- Leads a braided sleeve, 8 mm thick, along a swinging link of a worn machine. Inside are an air tube and a sensor cable.
- The sleeve must be held at one place, so that slack is drawn from one end only. A standard cable tie is available.
- Datum: the axis of the fixing screw, a 2.9 mm thread-forming one, which enters a boss 6 mm across from the front.
- The sleeve runs level and square to the screw. Its axis is 13 mm below the screw's and 1.6 mm in front of the boss's face.
- The underside of the link is 22.5 mm above the sleeve's axis.
- Only hand tugs and the drag of the sleeve load it. Dust and paint mist.
- Two per machine, 6,000 a year.

A clip would hold the sleeve at a point and let it kink there when the link swings. I make a tube 50 mm long instead, moulded in PA6-GF30.

The bore is 13 mm at one end and 12 mm at the other, so the 8 mm sleeve threads through easily. Outside and bore taper the same way, which keeps the wall at 2 mm and lets the core draw out. Both mouths of the bore are rounded to 1 mm, as the sleeve would chafe on sharp edges of glass-filled plastic when the link swings. The cavity forms the round at the narrow end, so the core still draws.

Near the wide end, the front and the back each have two windows with a bar between them. A cable tie passes through them and grips the sleeve. They need two slides in the mould, but save a separate clamp.

A fin 3 mm thick rises from the tube to the screw, whose 3.2 mm hole is drilled in a jig. It ends 22 mm above the sleeve's axis, 0.5 mm short of the link. It is 16 mm long and stands at the tied end, so a tug on the sleeve has only 13 mm to go to the screw.

The screw's grip alone doesn't keep the guide from turning. With some 300 N of clamping force and a friction of 0.25, about 2.4 mm from the axis under both head and fin, it holds 2 x 300 x 0.25 x 2.4 = 360 N mm, or 28 N of tug, and a hand can pull harder. So the fin reaches up close to the link, which stops the guide after about 3 degrees one way and 7 the other. A fin 3 mm lower would meet the link only after 24 degrees one way, and would pass under it the other way, until the tube's narrow end struck the link at about 21 degrees.

The model, in CadQuery:

```python
"""Hose guide. The origin lies on the sleeve's axis, 13 below the screw's axis and 10 from it toward the narrow end; x points to the wide end, y to the back and z up."""

import cadquery as cq

SIDES = (1, -1)  # above and below
DRAFT = 0.6
SMALL_CLEAR = 3.2
GUIDE_AT, GUIDE_SCREW_Z, GUIDE_BORE = cq.Vector(52, -6, -39), -26, 13

# For a cable tie, in the front and the back.
window_sketch = (
    cq.Sketch()
    .push([(13, up * 3.6) for up in SIDES])
    .rect(4.6, 3.6)
    .reset()
    .vertices()
    .fillet(0.5)
)
windows = cq.Workplane("XZ", origin=(0, 10, 0)).placeSketch(window_sketch).extrude(8, taper=1)

wide_end = cq.Plane(origin=(20, 0, 0), xDir=(0, 0, 1), normal=(-1, 0, 0))
sleeve = cq.Workplane(wide_end).circle(17 / 2).extrude(50, taper=DRAFT)
# the fin; the link, 0.5 above it, keeps the guide from turning
fin = cq.Workplane(wide_end).center((7 + 22) / 2, 0).rect(22 - 7, 3).extrude(16, taper=DRAFT)
bore = cq.Workplane(wide_end).circle(GUIDE_BORE / 2).extrude(50, taper=DRAFT)
screw_hole = (
    cq.Workplane("XZ", origin=(10, 0, GUIDE_SCREW_Z - GUIDE_AT.z))
    .circle(SMALL_CLEAR / 2)
    .extrude(3, both=True)
)

guide = (
    sleeve.union(fin)
    .cut(bore)
    .cut(windows)
    .cut(windows.mirror("XZ"))
    .cut(screw_hole)
)

# the sleeve bends over both mouths of the bore
result = (
    guide.faces("<X or >X")
    .edges()
    .filter(lambda e: e.BoundingBox().zmax < 7)
    .fillet(1)
)
```
